A spring-loaded ball holds sockets on a ratchet's square drive. Something must keep that ball from falling out, and that is this part: one per tool, 20,000 a year.

Measure y outward from the square's axis. The square's face is at y = 4.75. A hole, 5.5 in diameter, goes in from that face to a shoulder at y = 2.15, and a 4.6 hole carries on behind it. The ball is 4.5 across; when out, its centre is at y = 3.25, so that it stands 0.75 proud, and it must be free to move in by 0.8.

Sockets slide right over the face, so nothing else may stick out. The release pin stops against the ball, and its blows are estimated at up to 750 N outward. The square is steel at 52 HRC, which the shop can't stake or peen. There is oil about.

With staking ruled out, a small bush pressed into the hole has to hold by its grip alone, against 750 N blows. A soft one would creep out, so it is 42CrMo4, turned from bar, hardened to 45 HRC and ground. That is still softer than the square, so the bush gives way first and sizes itself to the hole.

It is 5.6 across, 0.1 tight in the 5.5 hole. A lead-in, 0.2 by 0.4, starts it straight. At 2.5 long it stops on the shoulder and ends 0.1 below the face.

The bore is 4.7 and the mouth 4.1. Pressing closes both by about 0.1, so the ball runs free in 4.6 but can't pass 4.0. The cone between them is left by a 118 degree drill point. The mouth's inner edge lies where it meets the ball at 0.75 proud.

Holding force is estimated at 830 N and needs a push-out test. The price is a steady tension in the rim of the square's hole.

The part in CadQuery (millimetres):

```python
"""Ball bush. Z runs outward, as the brief's y does, but from the shoulder: Z = 0 is y = 2.15."""

from math import radians, sqrt, tan
import cadquery as cq

LEAD_IN = 0.4
SQUARE = 9.5
EDGE = 0.2
BALL_D = 4.5
BALL_PROUD = 0.75
BUSH_D, BUSH_Y, BUSH_L, BUSH_TIGHT = 5.5, 2.15, 2.5, 0.1  # the square is too hard to stake: a tempered bush stops ball and pin
BUSH_BORE, BUSH_MOUTH, DRILL_POINT = 4.7, 4.1, 118  # bore and mouth close by BUSH_TIGHT as it is pressed in
BALL_Y = SQUARE / 2 + BALL_PROUD - BALL_D / 2
BUSH_LIP = BALL_Y + sqrt(BALL_D**2 - (BUSH_MOUTH - BUSH_TIGHT) ** 2) / 2 - BUSH_Y

outer, bore, mouth = (BUSH_D + BUSH_TIGHT) / 2, BUSH_BORE / 2, BUSH_MOUTH / 2
bush = (
    cq.Workplane("XZ")
    .polyline([
        (bore, 0), (outer - EDGE, 0), (outer, LEAD_IN), (outer, BUSH_L), (mouth, BUSH_L), (mouth, BUSH_LIP),
        (bore, BUSH_LIP - (bore - mouth) / tan(radians(DRILL_POINT / 2))),
    ])
    .close()
    .revolve(360, (0, 0, 0), (0, 1, 0))
)

result = bush
```
